- Holds a small red map pin in front of a turning globe, without touching it.
- Datum: the globe's centre; x away from the upright, y to the back, z up. The globe is 132 mm across.
- Root: the upright is 7 mm thick, its mid-plane at x = -75.5 and its front edge at y = -15. It has a 1.35 mm hole along y at z = -20, from y = -10 to 0, and in front of that a 1.4 mm groove up to z = 0.
- Pin: its back has a 1.4 mm groove that bends by 77° to run straight up. The bend's corner belongs at (0, -71, 5).
- The pin weighs under a gram, but dusters will catch it, and it must not swing round.
- It should hide as little of the map as possible.
- 50 a year.

To hide little of the map, the pointer is a single 1.3 mm wire. Half-hard brass takes 2 mm bend radii, keeps its shape and looks right bare.

A straight root glued in a hole could turn when a duster catches the pin. So the wire goes 10 mm into the hole, steps up by 20 mm in the groove and only then leaves the upright. The crank lies against the groove's walls, and they take the twist instead of the glue.

From there a 40° bend turns it toward the front of the globe, and two long bends of 65 mm radius lead it round, 2.9 mm clear at the nearest point. The end turns up by 77° into a short hook, which lies in the pin's groove and keeps the pin upright. The wire is about 137 mm long and is bent in one run on the wire bender, from the root end.

CAD program (CadQuery, mm):

```python
"""Pointer wire. Its origin is the root's inner end, at (-75.5, 0, -20) from the globe's centre; x, y and z run the same way."""

import math
import cadquery as cq

WIRE_D = 1.3
WIRE_R = 65
WIRE_KINK_R = 2
WIRE_DEPTH = 10
WIRE_CRANK = 20
HOOK_ANGLE, HOOK_L = 77, 3  # its end turns up in a groove of the marker
WIRE_LEGS = [(WIRE_DEPTH, 0, 90, WIRE_KINK_R), (WIRE_CRANK - 2 * WIRE_KINK_R, 180, 90, WIRE_KINK_R), (3, 90, 40, 4),
             (33, 0, 15, WIRE_R), (3, 25, 32, WIRE_R), (3.5, 68, HOOK_ANGLE, WIRE_KINK_R), (HOOK_L, 0, 0, 0)]


def turned(u, v, angle):
    """The unit vector u, turned by angle degrees towards v, which is square to it."""
    a = math.radians(angle)
    return u * math.cos(a) + v * math.sin(a)


def wire_path():
    """The pointer's centre line from its seat in the upright."""
    point, heading, toward, edges = cq.Vector(0, 0, 0), cq.Vector(0, -1, 0), cq.Vector(0, 0, 1), []
    for feed, turn, angle, radius in WIRE_LEGS:
        start, point = point, point + heading * feed
        edges.append(cq.Edge.makeLine(start, point))
        if angle:
            toward = turned(toward, heading.cross(toward), turn)
            centre = point + toward * radius
            middle, end = (centre - turned(toward, -heading, a) * radius for a in (angle / 2, angle))
            edges.append(cq.Edge.makeThreePointArc(point, middle, end))
            point, heading, toward = end, turned(heading, toward, angle), turned(toward, -heading, angle)
    return cq.Wire.assembleEdges(edges)


wire = cq.Workplane("XZ").circle(WIRE_D / 2).sweep(wire_path(), transition="transformed")

result = wire
```
